We need the piece that keeps the battery down in its tray when a delivery robot is jolted or tips over. Take the underside of the tray, at its centre, as datum. The pack is 150 wide, 240 long and 5.5 kg; its top is 101 up, and a 3 mm rubber pad goes on it. The tray's two end walls have their outer faces 123 from the centre. Each carries two M4 studs, 20 up and 10 either side of the middle, which stick out by 10.

Worst load: three times the pack's weight, 160 N upward. Cables hang overhead, so stay below 115. Service staff change packs and shouldn't have to take nuts off completely. Indoor use, 1,500 a year.

The piece must bridge the pack, reach down to the studs and come off with the nuts only loosened. A 2 mm steel strip, 40 wide, does it with two bends: laser-cut, bent and zinc plated.

Its underside lies at 104, on the pad, and its legs lie flat against the tray's end walls. Each leg ends in two 4.5 mm slots, open downward, so the strap drops over the studs. Their closed ends stop 2 mm above the studs, so the pad and not the slot decides how far the strap goes down. Upward load is held by the nuts' clamping.

If 160 N spreads evenly over the 248 span, the moment is 160 x 248 / 8 = 5 N m. On 40 x 2 mm that gives 186 MPa, and S235 yields at 235.

The part in CadQuery (millimetres):

```python
"""Battery strap. Its own underside lies at z = 0, which is 104 above the underside of the tray."""

import cadquery as cq

CLEAR = {2: 2.4, 3: 3.4, 3.5: 4, 4: 4.5, 5: 5.5, 6: 6.6}  # screw: clearance hole
THICK = 4
THIN = 2
CHASSIS_Z = 80
CHASSIS_TOP = CHASSIS_Z + THICK
BATTERY = (150, 240, 96)
PAD_T = 3
TRAY_PLAY = 1
STRAP_W = 40
STRAP_STUD = (10, 20)
BATTERY_Z = CHASSIS_TOP + THIN + PAD_T

TRAY_Y = BATTERY[1] / 2 + TRAY_PLAY + THIN
STRAP_Z = BATTERY_Z + BATTERY[2] + PAD_T
STRAP_DROP = STRAP_Z + THIN - CHASSIS_TOP - STRAP_STUD[1]
STRAP_LEG = STRAP_DROP + 9

# all bends have an inner radius of one thickness
inside = (
    cq.Workplane("XY", origin=(0, 0, THIN - STRAP_LEG))
    .box(STRAP_W, 2 * TRAY_Y, STRAP_LEG - THIN, centered=(True, True, False))
    .edges("|X and >Z")
    .fillet(THIN)
)

# forked for the studs
slots = (
    cq.Workplane("XZ")
    .pushPoints([(side * STRAP_STUD[0], THIN - STRAP_DROP - 6) for side in (1, -1)])
    .rect(CLEAR[4], 20)
    .extrude(TRAY_Y + 2 * THIN, both=True)
    .edges("|Y")
    .fillet(2)
)

strap = (
    cq.Workplane("XY", origin=(0, 0, THIN - STRAP_LEG))
    .box(STRAP_W, 2 * (TRAY_Y + THIN), STRAP_LEG, centered=(True, True, False))
    .edges("|X and >Z")
    .fillet(2 * THIN)
    .cut(inside)
    .edges("|Y and <Z")
    .fillet(5)
    .cut(slots)
)

result = strap
```
